We need a clamp that holds a linear axis down on a machine bench. Eight are used per axis, four a side, so 3,200 a year.

Take the bench as height 0 and the axis's vertical side as x = 0. That side has a slot from height 14.8 to 18.3, 2.7 mm deep, along its length. Two M5 cap screws, 20 mm apart along the axis, go into the bench at x = 6.5. The clamp must press the axis down and be free to slide along it before tightening. The carriage's thrust reaches 600 N along the axis, or 75 N a clamp, and reverses at every stroke. Keep within 20 mm of the side. Dry indoor use.

At 3,200 a year with one constant section, this is an extrusion in 6063, sawn to 40 mm, then drilled and counterbored.

The lip is 3 mm thick and reaches 2.5 mm into the slot, bearing on its lower face at 14.8. To make sure the screws load the lip, the clamp touches the bench only on a heel 3 mm wide at its outer edge; the rest of the underside is relieved by 0.5 mm. The screws sit about midway between heel and lip, so nearly half their force presses the axis down. Against 75 N of thrust, two M5 screws have ample force for friction to hold.

Each screw has a 5.5 mm hole and a counterbore 9.5 across and 5.5 deep, which sinks the 5 mm head. The clamp is 17.8 high and stands 15 mm out from the side.

CAD program (build123d, mm):

```python
"""Mounting clamp."""

from build123d import *

BODY_W = 65
HOOK_Z = (14.8, 18.3)
CLEAR = {3: 3.4, 4: 4.5, 5: 5.5}
CLAMP_W, CLAMP_H, CLAMP_L, CLAMP_LIP = 17.5, 17.8, 40, 2.5
CLAMP_HEEL, CLAMP_RELIEF = 3, 0.5  # it stands on its heel, so that the lip is drawn down
CLAMP_ROWS, CLAMP_PITCH, CLAMP_BORE, CLAMP_BORE_DEPTH = 78, 20, 9.5, 5.5


def clamp_section():
    """x from the side of the profile."""
    outer = CLAMP_W - CLAMP_LIP
    with BuildSketch() as section:
        Polygon((0, CLAMP_RELIEF), (outer - CLAMP_HEEL - 1, CLAMP_RELIEF), (outer - CLAMP_HEEL, 0), (outer, 0), (outer, CLAMP_H),
                (-CLAMP_LIP, CLAMP_H), (-CLAMP_LIP, HOOK_Z[0]), (0, HOOK_Z[0]), align=None)
        fillet(section.vertices().filter_by(lambda v: v.X < -1 or v.X > outer - 1), 0.5)
    return section.sketch


with BuildPart() as clamp:
    with BuildSketch(Plane.XZ):
        add(clamp_section())
    extrude(amount=CLAMP_L / 2, both=True)
    with Locations(((CLAMP_ROWS - BODY_W) / 2, 0, CLAMP_H)), GridLocations(0, CLAMP_PITCH, 1, 2):
        CounterBoreHole(CLEAR[5] / 2, CLAMP_BORE / 2, CLAMP_BORE_DEPTH)  # for the user's ISO 4762 M5

result = clamp.part
```
